- Roof, front wall and floor of a mower's electrical box, 560 mm wide; separate sides and a hinged rear lid close it.
- Datum: front wall's outer face, on the centreline of the 60 mm high frame tube that carries it; y rearward, z up.
- Frame bolts M8: x ±80, z 0; x ±260, z 15.
- Roof level with a cover at z 140; floor level with the tube's underside.
- Lid hinges: M5 at x ±155 and ±185, y 73. Lid screw M6 at x 0, z -14, at the rear.
- A separate gutter, y 79 to 97, is welded under the roof and catches rain at the seam between roof and lid.
- Two batteries, 151 mm long with holders 162 mm, centred at y 92; strap bolts M6 at x 30.5 and 265.5.
- Circuit board on the wall: posts at x -225, -140, -55 and z 45, 125.
- M4 screws in the floor: two motor controllers at x -130 and -205, y 42 and 162; contactor at x -62 and breaker at x -5, y 83 and 147; fuse at x -5, y 18 and 66.
- Cables leave forward through five M25 and two M16 glands.
- 15 kg in all, 2.5 g bumps, rain.
- 300 a year.

One sheet folded three times gives roof, wall, floor and a rear lip, with no seam along the box. It is 1.52 mm S235, laser-cut, so the many holes cost no extra set-up.

The floor is 177 mm deep outside. The 162 mm battery holder fits into the 174 mm left between wall and lip. The lip stands 28 mm high: it stiffens the floor's free edge and gives the lid screw a place to bite.

The roof stops at y 87, just behind the hinge screws, so the lid opens most of the box for work from above and behind.

Gland holes are 25.4 and 16.4 mm, all in the front wall under the cover's shelter. Two 6 mm holes in the floor drain any water that gets in.

CAD program (CadQuery, mm):

```python
"""Box body. The front wall's outer face is y = 720, and the frame tube's centreline is z = 320."""

import cadquery as cq

THIN = 1.52
BEND_R = 1.6  # inside radius of an air bend
CLEAR = {3: 3.4, 4: 4.5, 5: 5.5, 6: 6.6, 8: 9, 10: 11, 12: 13}  # bolt holes
WELD_NUT = {6: (11, 5, 8), 8: (14, 6.5, 10.5), 10: (17, 8, 12.5)}  # DIN 929: flats, height, pilot
SIDES = (1, -1)  # left, right
RAIL_H = 60
RAIL_Z = 320
RAIL_LOW = RAIL_Z - RAIL_H / 2
TAIL_Y = 720
BOX_W = 560
BOX_Y1 = 897
BOX_TOP = 460
BOX_LIP = 28
BOX_BOLTS = sorted((s * x, RAIL_Z + up) for s in SIDES for x, up in ((80, 0), (260, 15)))  # the outer pair stands high and close to the box's sides
HINGE_XS = (-170, 170)
HINGE_Y = 808
HINGE_HOLE = 15
BATTERY, BATTERY_XS, BATTERY_Y = (98, 151, 95), (99, 197), 812  # 12 V 12 Ah
STRAP_BOLT = 14
FOAM_SQUEEZED = 4
DRAINS = ((-262, 880), (-45, 745))
CONTROLLER_XS = (-130, -205)
CONTROLLER_Y = 822
CONTROLLER_HOLE = 60
CONTACTOR_AT, BREAKER_AT, SWITCHGEAR_HOLE = (-62, 835), (-5, 835), 32
FUSE_AT, FUSE_HOLE = (-5, 762), 24
BOARD = (180, 90, 1.6)
BOARD_AT = (-140, 405)
BOARD_HOLE_IN = 5
GLANDS, EARTH_GLAND, STARTER_GLAND = ((-250, 374), (-250, 422), (-28, 398), (22, 388), (215, 426)), (70, 426), (36, 430)  # M25, and two M16
LID_SCREW_Z = RAIL_LOW + 16

STRAP_HALF = BATTERY[0] + FOAM_SQUEEZED + THIN
STRAP_BOLTS = [(sum(BATTERY_XS) / 2 + s * (STRAP_HALF + STRAP_BOLT), BATTERY_Y) for s in SIDES]
GEAR_SCREWS = [(x, CONTROLLER_Y + s * CONTROLLER_HOLE) for x in CONTROLLER_XS for s in SIDES] + [(x, y + s * SWITCHGEAR_HOLE) for x, y in (CONTACTOR_AT, BREAKER_AT) for s in SIDES]
GEAR_SCREWS += [(FUSE_AT[0], FUSE_AT[1] + s * FUSE_HOLE) for s in SIDES]
BOARD_HOLES = [(u * (BOARD[0] / 2 - BOARD_HOLE_IN), v * (BOARD[1] / 2 - BOARD_HOLE_IN)) for u in (1, 0, -1) for v in SIDES]
BOARD_POSTS = [(BOARD_AT[0] + u, BOARD_AT[1] + v) for u, v in BOARD_HOLES]
HINGE_SCREWS = [(x + k * HINGE_HOLE, HINGE_Y - HINGE_HOLE) for x in HINGE_XS for k in SIDES]

# Section of the folded sheet, (y, z)
outside = [(HINGE_Y - 1, BOX_TOP), (TAIL_Y, BOX_TOP), (TAIL_Y, RAIL_LOW), (BOX_Y1, RAIL_LOW), (BOX_Y1, RAIL_LOW + BOX_LIP)]
inside = [
    (HINGE_Y - 1, BOX_TOP - THIN),
    (TAIL_Y + THIN, BOX_TOP - THIN),
    (TAIL_Y + THIN, RAIL_LOW + THIN),
    (BOX_Y1 - THIN, RAIL_LOW + THIN),
    (BOX_Y1 - THIN, RAIL_LOW + BOX_LIP),
]
body = cq.Workplane("YZ").polyline(outside + inside[::-1]).close().extrude(BOX_W / 2, both=True)
for corners, r in ((outside[1:-1], BEND_R + THIN), (inside[1:-1], BEND_R)):
    for y, z in corners:
        body = body.edges(cq.selectors.NearestToPointSelector((0, y, z))).fillet(r)

front = cq.Workplane("XZ", origin=(0, TAIL_Y, 0))
floor = cq.Workplane("XY", origin=(0, 0, RAIL_LOW))
roof = cq.Workplane("XY", origin=(0, 0, BOX_TOP))
lip = cq.Workplane("XZ", origin=(0, BOX_Y1, 0))

body = (
    body.copyWorkplane(front)
    .pushPoints(BOX_BOLTS).circle(CLEAR[8] / 2).cutBlind(-5)
    .copyWorkplane(front)
    .pushPoints(GLANDS).circle(25.4 / 2).cutBlind(-5)
    .copyWorkplane(front)
    .pushPoints([EARTH_GLAND, STARTER_GLAND]).circle(16.4 / 2).cutBlind(-5)
    .copyWorkplane(front)
    .pushPoints(BOARD_POSTS).circle(4.2 / 2).cutBlind(-5)  # M3 clinch standoffs
    .copyWorkplane(floor)
    .pushPoints(STRAP_BOLTS).circle(CLEAR[6] / 2).cutBlind(5)
    .copyWorkplane(floor)
    .pushPoints(GEAR_SCREWS).circle(CLEAR[4] / 2).cutBlind(5)
    .copyWorkplane(floor)
    .pushPoints(DRAINS).circle(6 / 2).cutBlind(5)
    .copyWorkplane(roof)
    .pushPoints(HINGE_SCREWS).circle(CLEAR[5] / 2).cutBlind(-5)
    .copyWorkplane(lip)
    .pushPoints([(0, LID_SCREW_Z)]).circle(WELD_NUT[6][2] / 2).cutBlind(5)
)

result = body
```
